- Links a pinion to the inner rings of a rotary table's main bearings and helps to preload them.
- Datum: underside of the lower bearing.
- Bearings: two, 15 bore, together 7.9 to 8 high. The lower inner ring is to be pushed up, inside a 16.8 circle.
- From above, the table's 15 mm spigot enters the upper ring down to height 6.6, or 6.5 when the pair is 7.9 high, and must stay clear.
- Inside: the pinion's round head, 12.49 across, top at height 5.3, with a 0.3 chamfer round its upper edge. Screws pull it upward, and it must carry this part with it.
- Four screws and a pin pass up from the head, all within a radius of 5.35.
- Below: a fixed floor 1.9 under the datum, in a 19.4 room.
- It turns with the table and keeps the pinion concentric. 3,000 a year.

The head pulls up and the lower ring has to be pushed up, so the section is a thin tube with a lip inside at the top and a flange outside at the bottom.

The lip is 0.9 thick and 11 inside. It overlaps the head by 0.75 all round, of which 0.45 bears inside the head's chamfer, and still clears the screws and pin. The flange is 16.8 across and 1.5 thick, which leaves 0.4 above the fixed floor. Between them the wall narrows to 1.15, and it carries the whole preload, so I choose 42CrMo4 over aluminium.

The length of 7.7 puts the top at height 6.2, 0.4 below the spigot, or 0.3 with a pair 7.9 high. The two can't meet, and the preload has to go through the rings.

It is turned, then ground on the 15 mm journal. An undercut 0.5 wide and 0.1 deep beside the flange lets the wheel run out, so the ring seats square. Chamfers of 0.3 lead the bearings on and the head in.

The part in CadQuery (millimetres):

```python
"""Bearing sleeve. z = 0 is the flange's underside, 1.5 below the brief's datum.

MAIN_Z, MAIN_TOP and SLEEVE_Z count from the underside of the whole rotary table.
"""

import cadquery as cq

EDGE = 0.2  # broken edges
LEAD_IN = 0.3  # chamfer on shaft ends and seats
MAIN_D, MAIN_B = 15, 4
MAIN_Z = 16.5
MAIN_TOP = MAIN_Z + 2 * MAIN_B  # the pair may be 0.1 narrower
INNER_SHOULDER_D = 16.8
SPIGOT_L, SPIGOT_GAP = 1.4, 0.4  # it stops short of the sleeve, so that the screws preload the bearings
FLANGE_T, LIP_T, LIP_D = 1.5, 0.9, 11
SLEEVE_BORE_D = 12.5
SLEEVE_Z = MAIN_Z - FLANGE_T
SLEEVE_L = MAIN_TOP - SPIGOT_L - SPIGOT_GAP - SLEEVE_Z
UNDERCUT_W, UNDERCUT_DEPTH = 0.5, 0.1  # run-out for the wheel at the ground journal

r, bore_r = MAIN_D / 2, SLEEVE_BORE_D / 2
sleeve = (
    cq.Workplane("XZ")
    .polyline([
        (bore_r + LEAD_IN, 0),
        (INNER_SHOULDER_D / 2 - EDGE, 0),
        (INNER_SHOULDER_D / 2, EDGE),
        (INNER_SHOULDER_D / 2, FLANGE_T),
        (r - UNDERCUT_DEPTH, FLANGE_T),
        (r - UNDERCUT_DEPTH, FLANGE_T + UNDERCUT_W),
        (r, FLANGE_T + UNDERCUT_W),
        (r, SLEEVE_L - LEAD_IN),
        (r - LEAD_IN, SLEEVE_L),
        (LIP_D / 2, SLEEVE_L),
        (LIP_D / 2, SLEEVE_L - LIP_T),
        (bore_r, SLEEVE_L - LIP_T),
        (bore_r, LEAD_IN),
    ])
    .close()
    .revolve(360, (0, 0), (0, 1))
)

result = sleeve
```
